Beside a robot's doorway, a white panel must continue the round body between the front shell below, the rear shell and the top cap.

Datum: upright axis and floor; x to the right, y negative to the front.
- Outer surface: radius 209 mm at 600 high, 209.5 at 735 and 211 at 870, cut by a nearly flat front face at y -134 (614 high) to -123 (800 high); beside the doorway edge, up to about 820 high, the front steps forward to radius 195 mm, by 6 mm at most
- Starts at 614 high; rear edge at y -0.4
- Top edge: 870 high at y 0, falling 12 degrees to the front
- Doorway edge: x 137 at 614 high, 143 at 700, 146 at 780, 159 at 836, 174 at 850
- A black frame behind the doorway edge reaches 17 mm under it, up to 799 high, with 3 mm holes at x 148, height 640 and x 155, height 770
- Behind the rear edge, up to 840 high, a PVC strip of 30 x 1.5 mm is glued to the panel and to the front shell
- Outside along the rear edge, up to 770 high, a polycarbonate insert of 30 x 2 mm is taped to the panel and to the front shell
- Behind the top edge the cap stands about 3.3 mm off, against a 10 x 5 mm foam strip stuck to the panel
- Hand push of 100 N; wiped with disinfectant
- 1,000 a year

Neighbours set the outline, so my choices are wall, process and the way it is located. All four edges show. A formed sheet would need trimming along each of them and would have no features on its back. Moulding gives finished edges and pegs in one step.

The material is white ABS, 3 mm thick throughout, which keeps sink marks off the visible side. Only the pegs, at 83% of the wall instead of the usual 60%, can leave a faint mark in front. The first mouldings will show it; if it is seen, the pegs become crosses of 1.2 mm ribs, still 2.5 mm across. A 12 mm blend joins the flat front to the round flank; it is easy to wipe.

Two pegs of 2.5 mm drop into the frame's 3 mm holes and leave 0.25 mm all round to even out the seams before the glue sets. They stand 2.5 mm proud of the back. They point straight to the rear, the way the mould opens, so no slide is needed.

The bond is about 17 mm wide and 186 mm high, some 3,000 mm². A 100 N push straight over it puts only 0.03 MPa on it. At the rear edge, 125 mm away, the same push can bend the bond with about 1.4 MPa, which is to be tested. The panel itself is the weaker: held by this bond alone, its wall would see some 36 MPa, close to the yield of ABS at about 40, and the rear edge would give some 60 mm. So a push there also needs the cap behind the top edge, and the strip and the insert, which tie the lower rear corner to the front shell. Above that corner neither has anything behind it: up to the cap, the edge spans some 245 mm on its own stiffness. The test needs all three in place and the push halfway up. If the panel stays bent or a bond opens, an aluminium strip of 30 x 3 mm, stuck with elastic glue, takes the place of the PVC one. Even alone over that span it would give only 6.5 mm, at 136 MPa, and 6063-T6 yields at about 170.

The part in build123d (millimetres):

```python
"""Right cheek."""

import functools
import math
from build123d import *

WALL = 3
SEAM = 0.8
BODY = [(242, 238), (229, 317), (219, 397), (212, 490), (209, 600), (209.5, 735), (211, 870)]
BODY_Z1 = BODY[-1][1]
SILL_Z = 614
RECESS_R = 195
BEVEL = [(220, -305, -30), (345, -226, -30), (392, -197, -29), (450, -167, -24), (520, -147, -13), (614, -134, -2), (700, -127, 0), (800, -123, 0), (900, -122, 0)]
BEVEL_X, BEVEL_BLEND = 150, 12
SHIELD = [(0, 396), (44, 408), (83, 448), (117, 520), (137, SILL_Z), (143, 700), (146, 780), (150, 815), (159, 836), (174, 850), (192, 866)]
PEG_D = 2.5
PEG_GRIP = 2.5
PEGS = {"bib": [(-70, 520), (70, 520)], "crescent": [(-25, 435), (25, 435)], "cheek": [(148, 640), (155, 770)]}  # as (x, height)
CAP_SLOPE = 12
UP = (Align.CENTER, Align.CENTER, Align.MIN)
FAR = 300  # beyond the skin
SHOULDER_PLANE = Plane(Pos(0, 0, BODY_Z1) * Rot(CAP_SLOPE, 0, 0))


def block(x0, x1, y0, y1, z0, z1, mode=Mode.ADD):
    """A box between its faces, as a feature of the part being built."""
    with Locations(((x0 + x1) / 2, (y0 + y1) / 2, (z0 + z1) / 2)):
        Box(abs(x1 - x0), abs(y1 - y0), abs(z1 - z0), mode=mode)


def inset(outline, depth):
    """A (radius, height) outline moved inward by depth, measured square to it."""
    near = [(outline[max(k - 1, 0)], outline[min(k + 1, len(outline) - 1)]) for k in range(len(outline))]
    return [(r - depth * round(math.hypot(1, (b[0] - a[0]) / (b[1] - a[1])), 2), z) for (r, z), (a, b) in zip(outline, near)]


def curve_through(outline):
    run = [sum(math.dist(a, b) for a, b in zip(outline, outline[1:k + 1])) / FAR for k in range(len(outline))]
    return Edge.make_spline([Vector(point) for point in outline], parameters=run)


def round_body(outlines, depth, past):
    """The solid inside these outlines, less depth, run on by past at both ends."""
    with BuildPart() as body:
        with BuildSketch(Plane.YZ):
            with BuildLine():
                curves = [curve_through(inset(outline, depth)) for outline in outlines]
                add(curves)
                low, high = curves[0] @ 0 - (curves[0] % 0) * past, curves[-1] @ 1 + (curves[-1] % 1) * past
                Polyline(curves[-1] @ 1, high, (0, high.Y), (0, low.Y), low, curves[0] @ 0)
            make_face()
        revolve(axis=Axis.Z)
    return body.part.rotate(Axis.Z, 90)


@functools.cache
def plain_body(depth):
    return round_body([BODY], depth, 8 + depth)


def bevel_section(k, depth):
    """All that lies in front of the bevel at its row k."""
    (z, y, rise), a, b = BEVEL[k], BEVEL[max(k - 1, 0)], BEVEL[min(k + 1, len(BEVEL) - 1)]
    x = min(max(z - SHIELD[0][1] + 30, 0), BEVEL_X)
    lean = (b[1] - a[1] + (b[2] - a[2]) * (x / BEVEL_X) ** 2) / (b[0] - a[0])
    y += depth * math.hypot(1, lean, 2 * rise * x / BEVEL_X**2)
    end = rise * (FAR / BEVEL_X) ** 2
    with BuildSketch(Plane.XY.offset(z)) as section:
        with BuildLine():
            Bezier((-FAR, y + end), (0, y - end), (FAR, y + end))
            Polyline((FAR, y + end), (FAR, -2 * FAR), (-FAR, -2 * FAR), (-FAR, y + end))
        make_face()
    return section.face().moved(Pos(0, 0, z))


@functools.cache
def front_body(depth):
    """The body with the shield's recess and its bevel."""
    with BuildPart() as scoop:
        loft([bevel_section(k, depth) for k in range(len(BEVEL))])
        Cylinder(RECESS_R - depth, 1000, rotation=(0, 0, 90), align=UP, mode=Mode.SUBTRACT)
    with BuildPart() as body:
        add(plain_body(depth))
        add(scoop.part, mode=Mode.SUBTRACT)
        split(bisect_by=SHOULDER_PLANE.offset(2 + depth), keep=Keep.BOTTOM)
        flank = body.faces().filter_by(GeomType.REVOLUTION).edges()
        fillet([edge for edge in body.faces().filter_by(GeomType.BSPLINE).edges() if any(edge.is_same(other) for other in flank)], BEVEL_BLEND - depth)
    return body.part


@functools.cache
def layer(body, outer, inner):
    """The wall of a body between two depths."""
    with BuildPart() as wall:
        add(body(outer))
        add(body(inner), mode=Mode.SUBTRACT)
    return wall.part


def shield_prism(half):
    """A U-shaped outline, drawn out from the middle through the front."""
    with BuildPart() as prism:
        with BuildSketch(Plane.XZ):
            with BuildLine():
                curve = Spline(*[(-x, z) for x, z in half[:0:-1]], *half)
                Line(curve @ 1, curve @ 0)
            make_face()
        extrude(amount=FAR)
    return prism.part


def pegs(body, points):
    """Pegs on the back of a moulding, along the way it is drawn."""
    with BuildPart() as pins:
        with BuildSketch(Plane.XZ):
            with Locations(*points):
                Circle(PEG_D / 2)
        extrude(amount=FAR)
        add(body(WALL / 3), mode=Mode.INTERSECT)
        add(body(WALL + PEG_GRIP), mode=Mode.SUBTRACT)
    return pins.part


with BuildPart() as cheek:
    add(layer(front_body, 0, WALL))
    block(0, FAR, -FAR, -SEAM / 2, SILL_Z, BODY_Z1, Mode.INTERSECT)
    split(bisect_by=SHOULDER_PLANE, keep=Keep.BOTTOM)
    add(shield_prism(SHIELD), mode=Mode.SUBTRACT)
    add(pegs(front_body, PEGS["cheek"]))

result = cheek.part
```
